Driven by an 11-tooth motor pinion of module 0.3, shifted outward by 0.45 module, at 9 mm centres, this wheel passes 0.034 N m at stall to a steel pinion on its own axis, whose end carries 11 stub teeth of the same module and shift, turned down to 3.6 mm across. Heights from the wheel's lower face: the motor pinion spans −0.8 to 1.2, a bush flange lies at −0.2 and other gears start at 1.4, while a fixed post stands 7.8 mm from the axis. It turns in grease at up to 4,150 rpm, and 30,000 a year are needed.

The centres and the pinion fix 49 teeth, shifted inward by 0.45 module to match. That puts the tips at 7.5 mm radius and leaves 0.3 mm to the post.

Tooth load is about 5 N, so a 1.0 mm face in brass is ample, and it keeps 0.4 mm of air under the gears above. At that thickness the wheel is a flat disc, and at 30,000 a year it pays to blank it from C260 strip before the teeth are hobbed.

The centre has a toothed hole, broached to the form of the steel stub but 0.04 mm tighter. The hard teeth bite into the brass like a knurl, so the joint can't slip as a plain press fit on a 1 mm face might. The hole stays clear of the stub's root circle by 0.075 mm, which leaves the grip to the flanks and tips.

The model, in CadQuery:

```python
"""First wheel."""

import math
import cadquery as cq

PRESSURE_ANGLE, SHIFT, PINION_ADDENDUM, BACKLASH = 20, 0.45, 0.85, 0.02


class Gear:
    def __init__(self, teeth, module, shift, addendum=1, thinned=BACKLASH):
        self.teeth = teeth
        self.module = module
        self.shift = shift
        self.addendum = addendum
        self.thinned = thinned

    @property
    def pitch_r(self):
        return self.teeth * self.module / 2

    @property
    def tip_r(self):
        return self.pitch_r + self.module * (self.addendum + self.shift)

    @property
    def root_r(self):
        return self.pitch_r - self.module * (1.25 - self.shift)


FIRST_WHEEL = Gear(49, 0.3, -SHIFT)
FIRST_PINION = Gear(11, 0.3, SHIFT, PINION_ADDENDUM)
BRASS_GRIP = 0.04
FIRST_SEAT_D = 3.6
FIRST_FACE = 1


def polar(r, angle):
    return r * math.cos(math.radians(angle)), r * math.sin(math.radians(angle))


def tooth_gaps(gear, face, grip=0):
    """The gaps between involute teeth; a tooth is centred on +x."""
    alpha = math.radians(PRESSURE_ANGLE)
    base_r = gear.pitch_r * math.cos(alpha)
    thickness = gear.module * (math.pi / 2 + 2 * gear.shift * math.tan(alpha)) - gear.thinned - grip
    involute = lambda a: math.tan(a) - a
    half_gap = lambda r: 180 / gear.teeth - math.degrees(thickness / (2 * gear.pitch_r) + involute(alpha) - involute(math.acos(min(1, base_r / r))))
    start, end = max(base_r, gear.root_r), gear.tip_r + 0.02
    middle = (start + end) / 2
    gap = (
        cq.Workplane("XY")
        .moveTo(*polar(gear.root_r, -half_gap(start)))
        .lineTo(*polar(start, -half_gap(start)))
        .threePointArc(polar(middle, -half_gap(middle)), polar(end, -half_gap(end)))
        .lineTo(end + gear.module, 0)
        .lineTo(*polar(end, half_gap(end)))
        .threePointArc(polar(middle, half_gap(middle)), polar(start, half_gap(start)))
        .lineTo(*polar(gear.root_r, half_gap(start)))
        .threePointArc((gear.root_r, 0), polar(gear.root_r, -half_gap(start)))
        .close()
        .extrude(face)
        .val()
    )
    return (
        cq.Workplane("XY")
        .polarArray(0, 180 / gear.teeth, 360, gear.teeth)
        .eachpoint(lambda turn: gap.moved(turn))
    )


def toothed_hole(pinion, seat_d, face, grip):
    """The hole in a wheel that grips the stub teeth of its pinion."""
    core = cq.Workplane("XY").circle(pinion.root_r + pinion.module / 4).extrude(face)
    return (
        cq.Workplane("XY")
        .circle((seat_d - grip) / 2)
        .extrude(face)
        .cut(tooth_gaps(pinion, face, grip))
        .union(core)
    )


gear = FIRST_WHEEL
face = FIRST_FACE
its_pinion = FIRST_PINION
seat_d = FIRST_SEAT_D
grip = BRASS_GRIP

result = (
    cq.Workplane("XY")
    .circle(gear.tip_r)
    .extrude(face)
    .cut(tooth_gaps(gear, face))
    .cut(toothed_hole(its_pinion, seat_d, face, grip))
)
```
